Outer half of a clamp that ties two hydraulic barrels together, so that each steadies the other's free length on a telescopic boom.

- Barrels: 70 mm in diameter, parallel, one 105 mm above the other. Datum: the lower barrel's axis.
- The inner half bears on the barrels from the boom side. It has one M10 thread midway between them, for a screw from outside.
- The end bracket of a hose chain, 6 mm thick, bolts up against this half from below. Its contact face is 59 mm below the datum, and its M6 screw stands 20 mm outboard of the barrels' axes.
- Valve pads on the barrels leave 65 mm of free length.
- Load: the chain pulls up to 200 N along the barrels; shaking on site.
- 40 a year, outdoors.

A single screw between the barrels has to grip both, so this half works as a beam with the screw in its middle. I cut it from 20 mm S355 plate with the laser, 46 mm deep. At 15 kN in the screw, the section beside the 11 mm hole sees 7.5 kN × 52.5 mm / 3,170 mm³ = 124 MPa. The grip that gives is far above the chain's 200 N.

The two half-bores have the barrels' own diameter, and the flat face stops 1 mm short of their axes. So the screw pulls the clamp onto the barrels before the two halves can meet. Outside each barrel 12 mm of steel remains.

The lower end runs on to the chain bracket's level and takes its screw in a blind M6 thread, 12 mm deep. That saves a separate bracket. Twenty millimetres of length sits easily between the valve pads.

CAD program (CadQuery, mm):

```python
"""Barrel clamp. y runs along the barrels, z up and -x outboard; the lower barrel's axis, the brief's datum, lies at x = -148, z = 117."""

import cadquery as cq

PITCH = {3: 0.5, 4: 0.7, 5: 0.8, 6: 1, 8: 1.25, 10: 1.5, 12: 1.75, 16: 2, 20: 2.5}
CLEAR = {3: 3.4, 4: 4.5, 5: 5.5, 6: 6.6, 8: 9, 10: 11, 12: 13.5, 16: 17.5}
TELE_X = -148
TELE_Z = (222, 117)
TELE_OD = 70
CLAMP_HALF = 47
CLAMP_Y, CLAMP_T = 405, 20
LOOP_X = (-198, -138)
LOOP_Z = (-95, 58)


def blind(d, depth, origin):
    """Tapped holes that end in the drill's point."""
    core, deep = (d - PITCH[d]) / 2, depth + 3 * PITCH[d]
    return (
        cq.Workplane("XZ", origin=origin)
        .polyline([(0, 0), (d / 2, 0), (d / 2, depth), (core, depth), (core, deep), (0, deep + 0.6 * core)])
        .close()
        .revolve(360, (0, 0, 0), (0, 1, 0))
    )


def make_barrel_clamp():
    mid_y = CLAMP_Y + CLAMP_T / 2
    part = (
        cq.Workplane("XY", origin=(TELE_X - CLAMP_HALF, CLAMP_Y, LOOP_Z[1]))
        .box(CLAMP_HALF - 1, CLAMP_T, TELE_Z[0] + 50 - LOOP_Z[1], centered=False)
        .edges("|Y and <X and <Z")
        .fillet(3)
        .edges("|Y and <X and >Z")
        .fillet(25)
    )
    barrels = (
        cq.Workplane("XZ", origin=(0, CLAMP_Y, 0))
        .pushPoints([(TELE_X, z) for z in TELE_Z])
        .circle(TELE_OD / 2)
        .extrude(-CLAMP_T)
    )
    bolt = (
        cq.Workplane("YZ", origin=(TELE_X, mid_y, sum(TELE_Z) / 2))
        .circle(CLEAR[10] / 2)
        .extrude(60, both=True)
    )
    return part.cut(barrels).cut(bolt).cut(blind(6, 12, (sum(LOOP_X) / 2, mid_y, LOOP_Z[1])))


result = make_barrel_clamp()
```
